Each end of a paste manifold is closed by a plastic plug that comes out for daily cleaning. This part holds the plug in.

Distances are from the manifold's end face:
- The manifold is of 316 stainless steel and has an outside thread, 122 mm × 3 mm pitch, over the last 24 mm. Behind it the metal is at most 116 mm across.
- The plug's flange, 118 mm in diameter, stands 8 mm out from the face. A 111 mm boss stands 6 mm further.
- The boss carries a fixed T-handle, 100 mm across, which should stay on while this part is removed.
- Paste at 10 bar pushes on a 100 mm bore.
- It is undone with a hand spanner by people in wet gloves.
- 20 a year are needed.

The paste pushes with π/4 × 100² × 1 MPa = 7.9 kN. A threaded ring with an inward lip holds that and leaves the handle free: the 112 mm mouth passes over both the boss and the 100 mm handle.

I turn it from 304 hollow bar. Washed dry, 304 can gall on the manifold's 316 thread, so the thread must be wiped with food-grade grease each time before the nut goes back on. The lip is 6 mm thick, so its face ends flush with the boss. It bears on the plug's flange at about 9 MPa, which acetal stands. Behind the lip an 8 mm relief at 123 mm lets the threading tool run out. The thread follows for 30 mm and covers the whole of the manifold's thread.

Outside, a 136 mm band carries six milled notches, 18 mm wide and 3 mm deep, for a hook spanner. Their corners are rounded at only 1 mm, which leaves 1.4 mm of upright flank for the hook. A radius of 4.5 mm would be more than their depth, so no flank would stand upright: even at the rim it would lean by 27°, and the spanner's hook could climb out and slip. The notches are open at both ends, so that they still rinse clean. The rest is slimmed to 130 mm, where the pull gives only 5 MPa.

CAD program (FreeCAD, mm):

```python
"""Ring nut. Its outer face is z = 0 and its thread lies toward -Z; the manifold's end face is at z = -14."""

import FreeCAD as App
import Part
from FreeCAD import Vector

NUT_THREAD = 122
NUT_D, NUT_WAIST, NUT_L, NUT_BAND, NUT_LIP, NUT_MOUTH, NUT_RELIEF = 136, 130, 44, 22, 6, 112, 8
NOTCHES, NOTCH_W, NOTCH_R = 6, 18, 1


def half_section(points):
    """The half section (radius, z) of a turned piece; a point's third number chamfers that corner."""
    corners = []
    for before, p, after in zip(points[-1:] + points, points, points[1:] + points[:1]):
        here = Vector(p[0], 0, p[1])
        if len(p) > 2:
            corners += [here + (Vector(q[0], 0, q[1]) - here).normalize() * p[2] for q in (before, after)]
        else:
            corners.append(here)
    return Part.Face(Part.makePolygon(corners + corners[:1]))


relief = NUT_THREAD / 2 + 0.5
section = half_section([(NUT_MOUTH / 2, 0, 0.5), (NUT_D / 2, 0, 1.5), (NUT_D / 2, -NUT_BAND + 3), (NUT_WAIST / 2, -NUT_BAND), (NUT_WAIST / 2, -NUT_L, 1), (NUT_THREAD / 2, -NUT_L),
                        (NUT_THREAD / 2, -NUT_LIP - NUT_RELIEF), (relief, -NUT_LIP - NUT_RELIEF), (relief, -NUT_LIP), (NUT_MOUTH / 2, -NUT_LIP)])
part = section.revolve(Vector(0, 0, 0), Vector(0, 0, 1), 360)

notch = Part.makeBox(NOTCH_W, NOTCH_W, NUT_BAND, Vector(NUT_WAIST / 2, -NOTCH_W / 2, -NUT_BAND))
upright = [e for e in notch.Edges if e.BoundBox.ZLength > NUT_BAND / 2]
notch = notch.makeFillet(NOTCH_R, upright)  # the radius stays well under the depth, so that upright flanks hold the spanner's hook
part = part.cut([notch.rotated(Vector(0, 0, 0), Vector(0, 0, 1), i * 360 / NOTCHES) for i in range(NOTCHES)])

result = part
Part.show(result)
```
